A flat servo lead, three Ø1.5 mm cores side by side, leaves a metal case through a notch that must be closed against dust and must not cut the insulation. Measure from the lead's axis at the outer face of the case: the notch is 6.2 wide and 2.8 high, centred on the lead. Its lower 1.7 is in the cover, where the wall is 1.25 thick, and its upper 1.1 in the case above, where the wall is 0.7. Behind the wall, the cover has a groove 1.5 wide and 9.2 long across the lead. The circuit board's edge is 2.85 in. Nothing may stand out from the case, because the servo is tipped through a close opening. The lead is soldered after this part is on it, and it gets pulled in use. There is grease inside. 3,000 a year.

It has to seal by squeeze, hold against a pull and end flush. NBR stands the grease, and the part is compression moulded in a two-part mould, with a blade that forms the lead's hole.

The neck is 6.6 x 3.2 mm, 0.2 mm a side larger than the notch, so closing the cover presses it tight. Rubber keeps its volume: the neck's section of 15.9 mm² has to go into the 12.1 mm² between notch and cores, so a neck as long as the cover's wall, 1.25 mm, would grow up to 0.4 mm longer, and part of that would stand out of the case. The neck's outer end is therefore set back 0.3 mm: 0.95 mm long, it grows to 1.25 mm at most, and to less in fact, since behind the case's thinner wall it is free above. It is not set back further, because only that 0.7 mm wall presses on the neck from above, and 0.4 mm of neck is left under it to seal.

Behind it a flange 7.6 mm wide and 1.4 thick drops into the 1.5 mm groove. It laps 0.7 mm behind the wall on each side, which stops a pull on the lead from drawing the grommet out. The whole length is 2.35 mm, and the inner end lies 2.65 mm in from the case's face, 0.2 short of the board.

The hole is 4.3 x 1.3 mm, 0.1 mm a side smaller than the lead, so it grips the cores yet can still be slid along them before soldering.

The part in CadQuery (millimetres):

```python
"""Grommet. The origin is on the lead, at the outer face of the case"""

import cadquery as cq

CASE_L = 40.5
CORE_D, NOTCH_W, NOTCH_H = 1.5, 6.2, 2.8
GROOVE_X = 18.25
GROOVE_W = 1.5
GROMMET_FLANGE = 1.4
GROMMET_LAP = 0.7
NECK_SQUEEZE, LEAD_GRIP = 0.2, 0.1  # a side: the grommet is moulded larger than its notch and tighter than the lead
NECK_SETBACK = 0.3  # room for the neck to grow longer as it is squeezed


def lead_way():
    """The hole in the grommet that grips the flat lead."""
    return cq.Workplane("YZ").slot2D(3 * CORE_D - 2 * LEAD_GRIP, CORE_D - 2 * LEAD_GRIP)


wall = (CASE_L - GROOVE_W) / 2 - GROOVE_X
neck = (
    cq.Workplane("YZ", origin=(-NECK_SETBACK, 0, 0))
    .rect(NOTCH_W + 2 * NECK_SQUEEZE, NOTCH_H + 2 * NECK_SQUEEZE)
    .extrude(-(wall - NECK_SETBACK))
)
flange = (
    cq.Workplane("YZ", origin=(-wall, 0, 0))
    .rect(NOTCH_W + 2 * GROMMET_LAP, NOTCH_H)
    .extrude(-GROMMET_FLANGE)
)
grommet = neck.union(flange).cut(lead_way().extrude(-wall - GROMMET_FLANGE))

result = grommet
```
